An open strain wave reducer needs a support for one end of its hollow input shaft, and must keep its grease in. Distances are from the outer face of its thick rim.

- Rim: 110 outside, 88 bore, twelve screws M4 on a 102 circle. They pass on into the output link, whose flat seat lies 4 outside the face.
- Inside the rim a thin diaphragm starts 3 deep, and leads to a barrel of 60 bore. Both flex at every turn and must never be touched.
- Bearing 6808, 40 × 52 × 7, lies from 11 to 4 inside the face. A wave spring of 150 N needs 2 mm behind it.
- Lip seal 38 × 50 × 5.
- The shaft runs at up to 3,000 rpm, and true within 0.02.
- The joint passes 157 N·m.
- 600 a year.

Running true decides the process: the surface that centres this piece and the bearing's seat must be cut in one chucking. I turn it from 6061 tube.

A 4 mm flange lies on the rim only, under the reducer's own screws, so it needs no fixings. The joint's torque loads each screw place with 157 / 0.051 / 12 = 257 N, which clamping carries. An 88.02 spigot presses into the 88 bore. It is 2 deep and so stays 1 mm off the diaphragm. The nose is 56 across, 2 mm clear of the barrel all round, and still leaves 2 mm of wall round the 52 bearing seat.

That seat is 9 deep, for bearing and spring. A lip 1 mm thick backs the spring, and the seal sits in a 50 bore on its other side. Grease could still creep out under the flange, so a groove 1.5 wide and 0.75 deep takes a 1 mm O-ring between spigot and screws.

CAD program (build123d, mm):

```python
"""Hat bearing housing 25."""

import math
from collections import namedtuple
from functools import cache
from build123d import *

LEAD_IN = 0.5
CLEARANCE = {3: 3.4, 4: 4.5, 5: 5.5, 8: 8.4, 10: 11}
PITCH = {3: 0.5, 4: 0.7, 5: 0.8, 6: 1, 8: 1.25, 10: 1.5}
PRESS = 0.02
Bearing = namedtuple("Bearing", "number bore outer wide grams")
BEARING_6808 = Bearing(6808, 40, 52, 7, 33)
Reducer = namedtuple("Reducer", "size ratio d outer_circle outer_count pilot inner_circle inner_count m step ring hat rim shaft bore out bearing seal preload spring grams wall window pad cap web outer_screw inner_screw")
SIZE_25 = Reducer(25, 100, 110, 102, 12, 85, 77, 16, 4, 12, 22, 60, 88, 38, 29, 21.5, BEARING_6808, (50, 5), 150, (3, 0.6, 4, 1), 1440, 8, 60, 85, 4, 9, 35, 16)
HOUSING_WALL = 2
HOUSING_SPIGOT = 2
HAT_CLEAR = 1
HOUSING_LIP, LIP_HIGH, SPRING_ROOM = 1, 2, 2
CORD, CORD_GROOVE = 1, (1.5, 0.75)  # the housings' O-rings, and the width and depth of their grooves


def ring_of(d, count, start=0, centre=(0, 0)):
    """Points of a bolt circle."""
    return [(centre[0] + d / 2 * math.cos(a), centre[1] + d / 2 * math.sin(a)) for a in (math.radians(start + 360 * k / count) for k in range(count))]


def turned(profile, plane=Plane.XY):
    """A solid of revolution about a plane's normal, from (radius, height) corners."""
    face = Face(Wire.make_polygon([plane.from_local_coords((r, 0, z)) for r, z in profile]))
    return Solid.revolve(face, 360, Axis(plane.origin, plane.z_dir))


Holes = namedtuple("Holes", "name plane points d depth kind above fine", defaults=("drill", 0, 0))


def flipped(plane, height=0):
    """The plane at that height over another, facing the other way."""
    return Plane(plane.from_local_coords((0, 0, height)), x_dir=plane.x_dir, z_dir=-plane.z_dir)


def tap_drill(m, fine=0):
    return m - fine if fine else {8: 6.8}.get(m, round(m - PITCH[m], 1))


def drill(*patterns):
    """Cuts these holes out of the part being built. Threads are plain, at the major diameter."""
    for holes in patterns:
        r, foot = holes.d / 2, -holes.depth
        profile = [(0, holes.above), (r, holes.above), (r, foot), (0, foot)]
        if holes.kind == "tap":
            core, end = tap_drill(holes.d) / 2, foot - 2 * PITCH[holes.d]
            profile[3:] = [(core, foot), (core, end), (0, end - 0.36 * core)]
        elif holes.kind == "sink":  # for an ISO 10642 head
            bore = CLEARANCE[holes.d] / 2
            profile[1:3] = [(1.12 * holes.d, 0), (bore, bore - 1.12 * holes.d), (bore, foot)]
        elif holes.kind == "ream":
            profile[3:] = [(r - 0.1, foot), (r - 0.1, foot - 1), (0, foot - 1 - 0.36 * r)]
        add([turned(profile, holes.plane.shift_origin(holes.plane.from_local_coords(p))) for p in holes.points], mode=Mode.SUBTRACT)


def lip_d(unit):
    return unit.bearing.outer - 2 * LIP_HIGH


UNDERSIDE = flipped(Plane.XY)


def stepped(outside, inside):
    """A section from (diameter, end) steps that run upward, with a lead-in at each end. The first step's end is the bottom."""
    def run(steps, way):
        points = [(d / 2, z) for (_, start), (d, end) in zip(steps, steps[1:]) for z in (start, end)]
        (r0, z0), (r1, z1) = points[0], points[-1]
        return [(r0 - way * LEAD_IN, z0), (r0, z0 + LEAD_IN), *points[1:-1], (r1, z1 - LEAD_IN), (r1 - way * LEAD_IN, z1)]
    return run(outside, 1) + run(inside, -1)[::-1]


def eased(profile, corner, size=LEAD_IN):
    """A section with one more chamfer, at this corner."""
    k = profile.index(corner)
    ends = [Vector(corner) + (Vector(profile[k + way]) - Vector(corner)).normalized() * size for way in (-1, 1)]
    return [*profile[:k], *((p.X, p.Y) for p in ends), *profile[k + 1:]]


def revolved(profile):
    """Adds a turned body, from its (radius, z) section, to the part being built."""
    with BuildSketch(Plane.XZ) as half:
        Polygon(*profile, align=None)
    revolve(half.sketch, axis=Axis.Z)


Housing = namedtuple("Housing", "profile cord holes")


def housing_deep(unit):
    """From a housing's outer face to its bearing or wave spring."""
    return unit.seal[1] + HOUSING_LIP


def hat_nose(unit):
    """How far this housing reaches into the hat, from the rim's outer face."""
    return unit.bearing.wide + SPRING_ROOM + housing_deep(unit) - unit.cap


def hat_housing(unit):
    """On the hat's side: it lies only on the thick rim, on z = 0, and its spigot and nose stand clear of diaphragm and barrel."""
    bearing, end, spigot = unit.bearing, -hat_nose(unit), unit.rim + PRESS
    profile = stepped([(0, end), (min(bearing.outer + 2 * HOUSING_WALL, unit.hat - 2 * HAT_CLEAR), -HOUSING_SPIGOT), (spigot, 0), (unit.d - 0.4, unit.cap)],
                      [(0, end), (bearing.outer, unit.cap - housing_deep(unit)), (lip_d(unit), unit.cap - unit.seal[1]), (unit.seal[0], unit.cap)])
    return Housing(eased(profile, (spigot / 2, -HOUSING_SPIGOT)), unit.rim + 2,
                   Holes("outer ring screws", UNDERSIDE, ring_of(unit.outer_circle, unit.outer_count), CLEARANCE[unit.m], unit.cap))


def bearing_housing(housing):
    width, depth = CORD_GROOVE
    with BuildPart() as part:
        revolved(housing.profile)
        with BuildSketch(housing.holes.plane):
            Circle((housing.cord + CORD + width) / 2)
            Circle((housing.cord + CORD - width) / 2, mode=Mode.SUBTRACT)
        extrude(amount=-depth, mode=Mode.SUBTRACT)
        drill(housing.holes)
    return part.part


@cache
def make_hat_bearing_housing_25():
    return bearing_housing(hat_housing(SIZE_25))


result = make_hat_bearing_housing_25()
```
